Design the right-hand side plate of a pool robot. It covers the track, supports the running gear's outer ends and carries one handle pivot. We need 5,000 a year, for sun and chlorinated water.

Datum: robot's centre; x outward, y along travel, z up, mm.

- Roller rods: Ø10, ends at x 192, y ±162, z 0, tapped M5; the brushes on them end at x 181.
- Guide posts: Ø13.4 at their ends, x 192.4, y ±58, z 60.
- Pulley journal: Ø15.4 to 16, y 0, z 90, ending at x 190.9.
- Track: x 164 to 188; must not walk off its wheels.
- Rubber band round the body: z 129 to 137, out to x 162.5.
- Body lugs: 8.4 wide, x 159.5, y ±115, underside z 69, drilled from below for 4.2 screws.
- Handle pivot: Ø11 shank, slides level at z 158 to y ±40; lifts with 135 N.
- Latch behind the pivot: button 28 wide, z 185 to 204.5, moves 6.5 down; guided at y ±28, z 178; spring foot at z 170.
- Cable: Ø12, with a 29 mm plug to pass at y −54, z 104.

The plate is an ASA shell with 3 mm walls, 2.3 mm in the strip sunk up its middle, injection moulded and drawn along x. Only the lugs' screw holes cross that direction.

Bosses on the inside take the rods, guide posts and pulley journal, so these are held at both ends. An M5 screw through each end of the plate goes into a rod. Two boxed sockets take the body's lugs, each with a screw from below. Three ribs stand 0.5 mm off the track's edge and keep it on its wheels.

A raised tower carries the handle. Its level slot is 11.6 mm high and reaches y ±48, which leaves room beyond the pivot's end positions. The button's window lies about 14 mm above the slot. The window is open at the top, so the 135 N lift passes through the strip below it, and the window's lower corners have 3 mm radii.

Two bosses guide the latch, and a small ledge holds its spring. A 30 mm hole lets the cable's plug through with 1 mm to spare.

CAD program (CadQuery, mm):

```python
"""Cable side plate."""

import math
import cadquery as cq

WALL = 3
ROLLER_Y = 162
BODY_BOTTOM = -22
SEAM_LOW = 133
SEAM_X = 159.5
BAND_BEAD = 3
PLATE_IN, PLATE_OUT, PLATE_LEAN, PLATE_NOSE_X = 160.2, 199.5, 2.6, 190.5
PLATE_HALF = [(189, -21, 22), (189, 30, 45), (131, 91, 10), (106, 91, 4), (83, 138, 9)]  # y, z, radius
NOSE_CAP, NOSE_STEP, PLATE_BEVEL = [(108, -35), (114, 36, 110), (150, 88), (205, 88), (205, -35)], (1.2, 2), 5  # a cap round each roller stands proud of the rim and of the face
TOWER_X, TOWER_HALF, TOWER_CHAMFER = 176, [(116, 70, 6), (51, 203, 16)], 9
PIVOT_Z = 158
PIVOT_D = 11
SLOT_Y = 48
LATCH_TRAVEL = 6.5
BUTTON_Y = 14
BUTTON_Z = (185, 204.5)
BUTTON_WINDOW_R = 3  # the window's lower corners carry the pull of the handle
LATCH_BACK = 165.3
LATCH_GUIDE = (28, 178)
SPRING_X = 166.3
SPRING_Z = (170, 191)
CABLE_ENTRY = (-54, 104)
GROMMET_HOLE = 30
PLATE_SCREW, LUG_Z, LUG_W = (159.5, 115), (69, 85), 8.4  # x, y; a straight driver reaches it from below, between brush and track
ROD_D = 10
ROD_END = 192
TRACK_X = (164, 188)
PULLEY_Z = 90
PULLEY_HUB = 16
HUB_END = 180
GUIDE_Y = 58
GUIDE_Z = 60
POST_D = 14
TRACK_PLAY, TRACK_RIBS = 0.5, [(-135, 22, 42), (135, 22, 42), (0, 104, 128)]  # y, bottom and top of the side plate's ribs, which keep the track on its wheels
ALONG_X = "YZ"
BOTH = (1, -1)


def tan(degrees):
    return math.tan(math.radians(degrees))


def rect(u0, u1, v0, v1, r=0):
    return [(u0, v0, r), (u1, v0, r), (u1, v1, r), (u0, v1, r)]


def mirrored(half):
    """The whole of an outline from its right half, listed from the bottom up."""
    return half + [(-u, v, r) for u, v, r in reversed(half) if u]


def outline(corners, at=0, inset=0, plane="XY"):
    """A closed wire through corners (u, v, radius), moved in by inset, at a height above the plane."""
    points = [cq.Vector(c[0], c[1], 0) for c in corners]
    way = math.copysign(1, sum(a.cross(b).z for a, b in zip(points, points[1:] + points[:1])))
    ends = []
    for k, corner in enumerate(points):
        a = (corner - points[k - 1]).normalized()
        b = (points[(k + 1) % len(points)] - corner).normalized()
        turn = math.atan2(a.cross(b).z, a.dot(b))
        p = corner + cq.Vector(0, 0, way).cross(a + b) * (inset / (1 + a.dot(b)))
        r = corners[k][2] if len(corners[k]) > 2 else 0
        if r:
            r = max(r - inset * math.copysign(1, turn * way), 0.3)
            leg = r * math.tan(abs(turn) / 2)
            ends.append((p - a * leg, p + (b - a).normalized() * (r / math.cos(turn / 2) - r), p + b * leg))
        else:
            ends.append((p,))
    wire = cq.Workplane(plane).workplane(offset=at).moveTo(ends[0][-1].x, ends[0][-1].y)
    for end in ends[1:] + ends[:1]:
        wire = wire.lineTo(end[0].x, end[0].y)
        if len(end) > 1:
            wire = wire.threePointArc(end[1], end[2])
    return wire.close()


def loft(first, last):
    return cq.Workplane(obj=cq.Solid.makeLoft([first.val(), last.val()], True))


def prism(corners, start, end, draft=0, inset=0, plane="XY"):
    """An outline drawn from start to end, narrowing by the draft."""
    first = outline(corners, start, inset, plane)
    if not draft:
        return first.extrude(end - start)
    return loft(first, outline(corners, end, inset + abs(end - start) * tan(draft), plane))


def pins(points, d, start, end, draft=0, plane=ALONG_X):
    """Round pins or holes, d across at their start."""
    length, origin, way = abs(end - start), cq.Vector(0, 0, 0), cq.Vector(0, 0, math.copysign(1, end - start))
    if draft:
        pin = cq.Solid.makeCone(d / 2, d / 2 - length * tan(draft), length, origin, way)
    else:
        pin = cq.Solid.makeCylinder(d / 2, length, origin, way)
    return cq.Workplane(plane).workplane(offset=start).pushPoints(points).eachpoint(lambda loc: pin.moved(loc), True)


def pilot(d):
    """Core hole for a thread-forming screw."""
    return round(0.8 * d, 1)


def plate_face(z):
    return PLATE_OUT - (z - BODY_BOTTOM) * tan(PLATE_LEAN)


def beyond_face(depth=0):
    return prism([(plate_face(-60) - depth, -60), (230, -60), (230, 220), (plate_face(220) - depth, 220)], -250, 250, plane="XZ")


def nose_opening():
    """The rim stays low round the rollers and along the sole."""
    return prism([(150, 46.5), (PLATE_NOSE_X, 44, 3), (PLATE_NOSE_X, -60), (150, -60)], -250, 250, plane="XZ")


def plate_blank(start, wall, rim=0, face=0):
    blank = prism(mirrored(PLATE_HALF), start, 206, 2.5, wall - rim, ALONG_X).cut(beyond_face(wall - face))
    return blank.faces(">X").edges().chamfer(PLATE_BEVEL - 0.6 * wall)


def plate_skin(wall=0):
    start = PLATE_IN - bool(wall)
    foot = [(y + TOWER_CHAMFER * (0.02 * wall), z, r) for y, z, r in TOWER_HALF]
    face = [(y - TOWER_CHAMFER * (1 - 0.06 * wall), z - 0.8, r) for y, z, r in TOWER_HALF]
    cap = plate_blank(start, wall, *NOSE_STEP).intersect(prism(NOSE_CAP, start - 1, 210, 2, wall, ALONG_X))
    tower = (
        loft(
            outline(mirrored(foot), start, 1.12 * wall, ALONG_X),
            outline(mirrored(face), TOWER_X - wall, 1.12 * wall, ALONG_X),
        )
        .faces(">X").edges().fillet(3.5 - 0.7 * wall)
        .cut(cq.Workplane().box(50, 300, 16 + wall, centered=False).translate((150, -150, 70)))
    )
    return plate_blank(start, wall).union(cap).union(cap.mirror("XZ")).union(tower)


def band_notch():
    """The band passes under the rim."""
    return prism(rect(-120, 120, SEAM_LOW - 4.6, SEAM_LOW + 4.6), 158, SEAM_X + BAND_BEAD + 0.5, 2, plane=ALONG_X)


def lug_socket(cavity):
    """A box under the plate's nose that takes the body's lug; its floor reaches out under the lug, and the screw comes up through it"""
    (x, y), (low, _), half = PLATE_SCREW, LUG_Z, LUG_W / 2 + 0.2
    box = prism(rect(y - half - 1.5, y + half + 1.5, low - 2.5, 89.5), PLATE_IN, 195.5, -0.5, plane=ALONG_X).intersect(plate_skin(WALL / 2))
    room = prism(rect(y - half, y + half, low - 0.02, 95), PLATE_IN - 1, 200, 0.5, plane=ALONG_X).intersect(cavity)
    floor = prism([(x - 4.6, y - 4.6, 4), (PLATE_IN + 1, y - half - 1.4, 0), (PLATE_IN + 1, y + half + 1.4, 0), (x - 4.6, y + 4.6, 4)], low - 2.48, low - 0.04)
    return box.cut(room).union(floor)


inner = TOWER_X - WALL + 0.5
rollers = [(s * ROLLER_Y, 0) for s in BOTH]
guides = [(s * GUIDE_Y, GUIDE_Z) for s in BOTH]
latch_guides = [(s * LATCH_GUIDE[0], LATCH_GUIDE[1]) for s in BOTH]
pulley = [(0, PULLEY_Z)]

strip = prism(mirrored([(10, -30, 0), (18, 150, 0)]), 180, 210, plane=ALONG_X)  # sunk up the middle
plate = plate_skin().cut(strip.intersect(beyond_face(0.7)))

# sockets for rods, guide posts and pulley, and the latch's bosses
sockets = pins(rollers, 15.6, HUB_END + 1.3, 205, -1)  # their faces leave the brushes 0.3 of end play
ribs = cq.Workplane().newObject(
    [prism(rect(y - 0.8, y + 0.8, low, high, 0.6), TRACK_X[1] + TRACK_PLAY, 205, -0.6, plane=ALONG_X).val() for y, low, high in TRACK_RIBS]
)
seat = [(-6, SPRING_Z[0] - 2), (6, SPRING_Z[0] - 2), (6, SPRING_Z[0] + 5), (4, SPRING_Z[0] + 5), (4, SPRING_Z[0]), (-4, SPRING_Z[0]), (-4, SPRING_Z[0] + 5), (-6, SPRING_Z[0] + 5)]
cavity = plate_skin(WALL)
plate = plate.cut(
    cavity.cut(sockets)
    .cut(ribs)
    .cut(pins(guides, POST_D + 4, TRACK_X[1] + TRACK_PLAY, 205, -1))
    .cut(pins(pulley, PULLEY_HUB + 4.6, 183, 205, -1))
    .cut(pins(latch_guides, 5.6, LATCH_BACK - 0.3, inner))
    .cut(prism(seat, SPRING_X - 4, inner, -0.5, plane=ALONG_X))
)

socket = lug_socket(cavity)
plate = plate.union(socket).union(socket.mirror("XZ"))

slot = prism(rect(-SLOT_Y, SLOT_Y, PIVOT_Z - PIVOT_D / 2 - 0.3, PIVOT_Z + PIVOT_D / 2 + 0.3, 3), TOWER_X - WALL - 0.5, 180, plane=ALONG_X)
button = prism(rect(-BUTTON_Y - 0.4, BUTTON_Y + 0.4, BUTTON_Z[0] - LATCH_TRAVEL - 0.6, 215, BUTTON_WINDOW_R), 158, 180, -1, plane=ALONG_X)
lug_screws = [(PLATE_SCREW[0], s * PLATE_SCREW[1]) for s in BOTH]
plate = (
    plate.cut(nose_opening().cut(sockets).cut(ribs))
    .cut(band_notch())
    .cut(slot)
    .cut(button)
    .cut(pins(lug_screws, 4.6, LUG_Z[0] - 4, LUG_Z[0] + 0.5, plane="XY"))
)

plate = (
    plate.cut(pins(rollers, ROD_D + 0.15, ROD_END, 180, -0.55))
    .cut(pins(guides, POST_D - 0.4, 180, 192.8))
    .cut(pins(pulley, PULLEY_HUB - 0.25, 191.2, 178, -0.7))
    .cut(pins(latch_guides, pilot(2.9), 160, TOWER_X - 0.9))
)

sunk = (
    cq.Workplane("XY")
    .polyline([(190, 0), (190, 2.75), (ROD_END + 2.15, 2.75), (ROD_END + 5.1, 5.7), (205, 5.7), (205, 0)])
    .close()
    .revolve(360, (0, 0, 0), (1, 0, 0))
)
for s in BOTH:
    plate = plate.cut(sunk.translate((0, s * ROLLER_Y, 0)))

cable_hole = pins([CABLE_ENTRY], GROMMET_HOLE, 186, 200)

result = plate.cut(cable_hole)
```
